A drone's satellite receivers stand on thin masts, away from the power cables. Design the foot that fixes a mast to the hub.
- Mast: a 6 mm aluminium rod, up to 138 mm long, upright. It carries a 37 g receiver and won't be removed.
- The hub's top is flat. Two M3 x 50 cap screws that already hold the hub together pass through it, 36 mm apart, with the mast midway between them.
- Under the foot they cross 38 mm of hub, then a 6 mm threaded flange, which they must fill.
- Sideways load: 0.2 N m at the foot, from a 3 g landing.
- Rain and spray drift.
- Quantity: 400 a year.

The hub's own screws hold the foot, so its thickness is tied to their length. With a 4 mm base, 50 - 4 - 38 = 8 mm is left below: the full 6 mm of thread and 2 mm over.

The base is a narrow bar with 10 mm round ends, enough to seat the 5.5 mm screw heads, and 13 mm wide at the middle. From there an 11 mm post rises to 20 mm. Its bore is 15 mm deep, two and a half times the rod's diameter, so the rod stands upright while the adhesive sets. At 6.2 mm it leaves 0.1 mm all round for that adhesive. The bore stops 5 mm above the hub, so the rod's length alone sets the receiver's height.

The load is small, and 400 a year don't repay a mould. I mill it from 6061-T6, from both sides.

CAD program (FreeCAD, mm):

```python
"""Mast foot."""

import math
import FreeCAD as App
import Part
from FreeCAD import Vector

M3_CLEAR = 3.4
TUBE_GLUE = 0.2
SMALL_LEAD_IN = 0.5
CLAMP_BOLT = 18
MAST_D = 6
MAST_FOOT = (10, 4)
MAST_SOCKET = (11, 20)
MAST_SEAT = 5


def belt(*circles):
    """The face that a belt encloses round circles (x, y, r), given anticlockwise."""
    normals = []
    for (x, y, r), (u, v, s) in zip(circles, circles[1:] + circles[:1]):
        normals.append(math.atan2(v - y, u - x) - math.acos((r - s) / math.hypot(u - x, v - y)))
    rim = lambda c, a: Vector(c[0] + c[2] * math.cos(a), c[1] + c[2] * math.sin(a), 0)
    edges = []
    for k, circle in enumerate(circles):
        a, b = normals[k - 1], normals[k]
        edges.append(Part.Arc(rim(circle, a), rim(circle, a + (b - a) % math.tau / 2), rim(circle, b)).toShape())
        edges.append(Part.makeLine(rim(circle, b), rim(circles[(k + 1) % len(circles)], b)))
    return Part.Face(Part.Wire(edges))


def holes(piece, points, d, depth=None, z=0):
    """Upright holes in the piece: through, or so deep below z."""
    for x, y in points:
        if depth:
            drill = Part.makeCylinder(d / 2, depth, Vector(x, y, z - depth))
        else:
            drill = Part.makeCylinder(d / 2, 1000, Vector(x, y, z - 500))
        piece = piece.cut(drill)
    return piece


def lead_in(piece, mouth, d, size):
    """Chamfers a bore of the piece; the mouth's Z points into it."""
    cone = Part.makeCone(d / 2 + size, d / 2, size)
    cone.Placement = mouth
    return piece.cut(cone)


foot = belt((0, CLAMP_BOLT, MAST_FOOT[0] / 2), (0, 0, MAST_SOCKET[0] / 2 + 1),
            (0, -CLAMP_BOLT, MAST_FOOT[0] / 2), (0, 0, MAST_SOCKET[0] / 2 + 1)).extrude(Vector(0, 0, MAST_FOOT[1]))
foot = foot.fuse(Part.makeCylinder(MAST_SOCKET[0] / 2, MAST_SOCKET[1])).removeSplitter()
foot = holes(foot, [(0, 0)], MAST_D + TUBE_GLUE, MAST_SOCKET[1] - MAST_SEAT, MAST_SOCKET[1])
mouth = App.Placement(Vector(0, 0, MAST_SOCKET[1]), App.Rotation(Vector(1, 0, 0), 180))
foot = lead_in(foot, mouth, MAST_D + TUBE_GLUE, SMALL_LEAD_IN)
foot = holes(foot, [(0, CLAMP_BOLT), (0, -CLAMP_BOLT)], M3_CLEAR)

result = foot.removeSplitter()
Part.show(result)
```
